This part joins the spring drum of an exoskeleton's shoulder unit to the link that carries it. Fitters must be able to take the unit off the link, and then the part off the drum, with straight hex keys.

Datum: the drum's flat face, x away from the drum, y vertical, z along the shoulder axis.
- Drum: four M3 threads at y ±10, z ±9.5. Two 3 mm dowels at y ±10, z 0 stand out 4 mm.
- Link: a socket opens at x = 16, 14.1 mm (y) by 15.1 mm (z), 16 mm deep, corner radius 3.4. M3 screws enter from both y sides at x = 20, and from +z at x = 25.5.
- Sensor bar: two M3 screws at x = 12, y ±4.4, against a face at z = −12.5.
- The arm's end stops land at y = ±13, beside the drum.

A resting arm puts 24 N m of bending on the socket's mouth. Forty a year, used outdoors.

Access shapes this part as much as strength. A plate of 26 × 25 × 8 mm meets the drum, and its upper and lower edges receive the arm's stops. Behind it the neck narrows to 14 mm. The screws' 5.5 mm heads, centred 10 mm out, clear it by 0.25 mm, so a straight key reaches all four once the link is off.

The neck ends in a tenon of 14 × 15 × 16 mm, with 0.1 mm of play in the socket. It is screwed, not bonded, so the unit can be changed. Across the M3 cross thread, 12 × 14²/6 = 392 mm³ of section, less about 55 mm³ for the rounded corners, carries 24 N m at about 71 MPa, which is modest for 6061-T6.

Two reamed 3.03 mm holes locate the plate on the dowels, so the screws only clamp. The neck keeps the full 25 mm along the shoulder axis, which gives the sensor bar its face and threads. It is milled in two set-ups, tenon first; the cross threads follow in a jig.

The model, in FreeCAD:

```python
"""Module flange. Its tenon is screwed into the link and not bonded: with the module off, a straight driver passes the neck to the four screws.
Here the origin lies on the shoulder axis and x runs toward the drum, against the brief's x: the drum's flat face is at x = -34, the tenon's end at x = -66."""

import FreeCAD as App
import Part
from FreeCAD import Vector

LEAD_IN = 0.5
DRUM_PAD = 34
FLANGE_SIZE, FLANGE_THICK, FLANGE_SCREWS, FLANGE_NECK, FLANGE_WAIST = (26, 25), 8, (20, 19), 8, 14
DOWEL_D = 3
DOWEL_LENGTH = 8
DOWEL_PLAY = 0.03
TENON_SIZE = (FLANGE_WAIST, 15)
TENON_LENGTH = 16
TENON_CORNER = 3.4
TENON_SCREW_X, SIDE_SCREW_X = -54, -59.5
STRIP_SCREWS = ((-46, -4.4), (-46, 4.4))
X, Y, Z = Vector(1, 0, 0), Vector(0, 1, 0), Vector(0, 0, 1)
PITCH = {2.5: 0.45, 3: 0.5, 4: 0.7, 5: 0.8}
CLEARANCE = {2.5: 2.9, 3: 3.4, 4: 4.5, 5: 5.5}
POINT = 0.3  # a drill's point over its diameter


def pilot(kind, d, depth):
    """Diameter and depth to which a hole is drilled first."""
    if kind == "tap":
        return round(d - PITCH[d], 2), depth + 2.5 * PITCH[d]
    return (round(d - (0.2 if d < 13 else 0.5), 1), depth + 1) if kind == "ream" else (d, depth)


def bore(kind, at, along, d, depth, through=False, mouth=0):
    """Solids to cut away for one hole."""
    at = Vector(*at)
    tools = [Part.makeCylinder(d / 2, depth, at, along)]
    if mouth:
        tools.append(Part.makeCone(mouth / 2, d / 2, (mouth - d) / 2, at, along))
    if not through:
        pilot_d, pilot_depth = pilot(kind, d, depth)
        if pilot_depth > depth:
            tools.append(Part.makeCylinder(pilot_d / 2, pilot_depth, at, along))
        tools.append(Part.makeCone(pilot_d / 2, 0, POINT * pilot_d, at + along * pilot_depth, along))
    return tools


def block(x, length, size):
    """Box from x toward +x, centred on the x axis."""
    return Part.makeBox(length, size[0], size[1], Vector(x, -size[0] / 2, -size[1] / 2))


def rounded_block(x, length, size, radius):
    """Block with its four edges along x rounded."""
    body = block(x, length, size)
    middle = x + length / 2
    return body.makeFillet(radius, [e for e in body.Edges if abs(e.CenterOfMass.x - middle) < 0.01])


FLANGE_SPOTS = [(sy * FLANGE_SCREWS[0] / 2, sz * FLANGE_SCREWS[1] / 2) for sy in (-1, 1) for sz in (-1, 1)]
FLANGE_BACK = -DRUM_PAD - FLANGE_THICK
NECK_END = FLANGE_BACK - FLANGE_NECK
TENON_END = NECK_END - TENON_LENGTH
DOWEL_Y, DOWEL_SEAT = (-FLANGE_SCREWS[0] / 2, FLANGE_SCREWS[0] / 2), DOWEL_LENGTH / 2 + 0.3
MODULE_FLANGE_HOLES = [*(bore("drill", (-DRUM_PAD, y, z), -X, CLEARANCE[3], FLANGE_THICK, True) for y, z in FLANGE_SPOTS),
                       *(bore("ream", (-DRUM_PAD, y, 0), -X, DOWEL_D + DOWEL_PLAY, DOWEL_SEAT, False, DOWEL_D + 0.6) for y in DOWEL_Y),
                       bore("tap", (TENON_SCREW_X, TENON_SIZE[0] / 2, 0), -Y, 3, TENON_SIZE[0], True),
                       bore("tap", (SIDE_SCREW_X, 0, TENON_SIZE[1] / 2), -Z, 3, 9),
                       *(bore("tap", (*at, -FLANGE_SIZE[1] / 2), Z, 3, 8) for at in STRIP_SCREWS)]

flange = rounded_block(FLANGE_BACK, FLANGE_THICK, FLANGE_SIZE, 1.5)
neck = block(NECK_END, FLANGE_NECK, (FLANGE_WAIST, FLANGE_SIZE[1]))
tenon = rounded_block(TENON_END, TENON_LENGTH, TENON_SIZE, TENON_CORNER)
tenon = tenon.makeChamfer(LEAD_IN, [e for e in tenon.Edges if abs(e.CenterOfMass.x - TENON_END) < 0.01])

piece = flange.fuse(neck).fuse(tenon).removeSplitter()
for hole in MODULE_FLANGE_HOLES:
    for tool in hole:
        piece = piece.cut(tool)

result = piece.removeSplitter()
Part.show(result)
```
